This part holds the small stator of a tachogenerator on a motor's rear shield. Distances run rearward from the shield's seat; angles anticlockwise from the right, seen from the rear.
- Shield: 44 mm bore, 3.6 deep, for centring; M4 threads at radius 42, 30°, 150°, 270°; lugs leave a room 95 across.
- Stator stack: 59.86 outside, 37 inside, 8 long, from 8 to 16. Its winding reaches 4 further forward, inside a 55 circle.
- A 3 mm pin at 0°, 13 from the seat, must enter the stack's notch by about 1 mm.
- Magnet ring turning inside: 36 across.
- At test, the stator is turned up to 8° either way and locked.
- A circuit board on three M3 studs, 6 long, at radius 33.5, 90°, 210°, 330°; their seat is at 17.
- Yearly need 1,500; warm, dry.

The magnet ring runs close inside the stack, so centring matters most, and turning gives it. Hollow bar in 6061 saves drilling out the middle, though two thirds of it still ends as chips, and it doesn't disturb the magnets. Slots and threads follow on the mill, the pin's hole in a jig.

A 3 mm spigot centres the carrier in the shield's 44 mm bore and lets it turn there. The 94 mm flange has three curved slots, 4.5 mm wide, that allow 10° each way; M4 screws with washers lock it. The slots leave 2.75 mm of metal on either side.

The stack sits in a 60 mm bore against a shoulder at 8, with an undercut in the corner so that the first sheet lies flat. A 56 mm room in front takes the winding. The 38 mm opening lets the magnet ring through.

The wall round the stack is 7 mm thick, which puts the M3 threads in its middle, with 2 mm on each side. The pin is pressed through the same wall.

The part in OpenSCAD (millimetres):

```openscad
// Tacho carrier.

$fn = 96;
eps = 0.01;

LEAD_IN = 0.5;
RELIEF = 0.45;
RELIEF_L = 2.5;
PILOT_PLAY = 0.04;
PITCH = 0.5;      // M3
TAP_DRILL = 2.5;  // M3
CLEARANCE = 4.5;  // M4
DRILL_POINT = 140;
DOWEL_D = 3;
DOWEL_FIT = 0.02;
HOUSING_END_AT = 232;
REAR_HUB_L = 31;
REAR_HUB_BORE = 44;
POST_R = 42;
POST_ANGLE = 30;
LUG_ANGLE = 90;
CARRIER_AT = HOUSING_END_AT + REAR_HUB_L;
CARRIER_D = 94;
CARRIER_T = 3;
CARRIER_WALL_D = 74;
CARRIER_L = 17;
CARRIER_SPIGOT_L = 3;
CARRIER_BORE = 38;
CARRIER_ROOM = 56;
TIMING_ARC = 20;
TACHO_D = 60;
TACHO_AT = 271;
TACHO_PIN_AT = 276;
SPACER_R = 33.5;
SPACER_THREAD_D = 3;
SPACER_THREAD_DEPTH = 7;

function polar(r, angle) = [r * cos(angle), r * sin(angle)];

function arc(centre, r, from, to, steps = 24) =
    [for (i = [0:steps]) centre + polar(r, from + (to - from) * i / steps)];

// How deep the core hole of a blind thread is, to its shoulder.
function drill_depth(depth) = depth + 2 * PITCH;

function point_length(d) = d / 2 / tan(DRILL_POINT / 2);

// A drilled hole with its point, down from the origin.
module blind_hole(d, depth) {
    rotate_extrude()
        polygon([[0, -depth - point_length(d)], [d / 2, -depth], [d / 2, eps], [0, eps]]);
}

// A blind thread with its core hole, down from the origin.
module tapped_hole(thread, depth) {
    blind_hole(TAP_DRILL, drill_depth(depth));
    translate([0, 0, -depth])
        cylinder(d = thread, h = depth + eps);
}

// A slot of width w along an arc about the origin, centred on +x.
module arc_slot(r, angle, w) {
    polygon(concat(
        arc([0, 0], r + w / 2, 1 - angle / 2, angle / 2 - 1),
        arc(polar(r, angle / 2), w / 2, angle / 2, angle / 2 + 180, 48),
        arc([0, 0], r - w / 2, angle / 2 - 1, 1 - angle / 2),
        arc(polar(r, -angle / 2), w / 2, 180 - angle / 2, 360 - angle / 2, 48)
    ));
}

// The undercut in a bore's corner, from the wall to the shoulder at z, so that a lamination seats.
function relief(r, z) = concat(
    [[r, z + RELIEF_L], [r + RELIEF, z + RELIEF_L / 2]],
    arc([r, z + RELIEF], RELIEF, 0, -90)
);

CARRIER_SEAT = TACHO_AT - CARRIER_AT;
CARRIER_INSIDE = concat(
    [[TACHO_D / 2 + LEAD_IN, CARRIER_L], [TACHO_D / 2, CARRIER_L - LEAD_IN]],
    relief(TACHO_D / 2, CARRIER_SEAT),
    [
        [CARRIER_ROOM / 2, CARRIER_SEAT],
        [CARRIER_ROOM / 2, CARRIER_T],
        [CARRIER_BORE / 2, CARRIER_T],
        [CARRIER_BORE / 2, -CARRIER_SPIGOT_L]
    ]
);
CARRIER_SPIGOT = [
    [(REAR_HUB_BORE - PILOT_PLAY) / 2 - LEAD_IN, -CARRIER_SPIGOT_L],
    [(REAR_HUB_BORE - PILOT_PLAY) / 2, LEAD_IN - CARRIER_SPIGOT_L],
    [(REAR_HUB_BORE - PILOT_PLAY) / 2, 0],
    [CARRIER_D / 2, 0]
];
CARRIER_OUTSIDE = [
    [CARRIER_D / 2, CARRIER_T],
    [CARRIER_WALL_D / 2, CARRIER_T],
    [CARRIER_WALL_D / 2, CARRIER_L - LEAD_IN],
    [CARRIER_WALL_D / 2 - LEAD_IN, CARRIER_L]
];

module carrier() {
    difference() {
        rotate_extrude($fn = 288)
            polygon(concat(CARRIER_INSIDE, CARRIER_SPIGOT, CARRIER_OUTSIDE));

        // slots that let the carrier turn at test
        for (k = [0:2])
            rotate([0, 0, POST_ANGLE + 120 * k])
                translate([0, 0, -eps])
                    linear_extrude(CARRIER_T + 2 * eps)
                        arc_slot(POST_R, TIMING_ARC, CLEARANCE);

        for (k = [0:2])
            translate(concat(polar(SPACER_R, LUG_ANGLE + 120 * k), [CARRIER_L]))
                tapped_hole(SPACER_THREAD_D, SPACER_THREAD_DEPTH);

        // for the pin that clocks the stack to the circuit board
        translate([0, 0, TACHO_PIN_AT - CARRIER_AT])
            rotate([0, 90, 0])
                cylinder(d = DOWEL_D - DOWEL_FIT, h = CARRIER_D / 2);
    }
}

carrier();
```
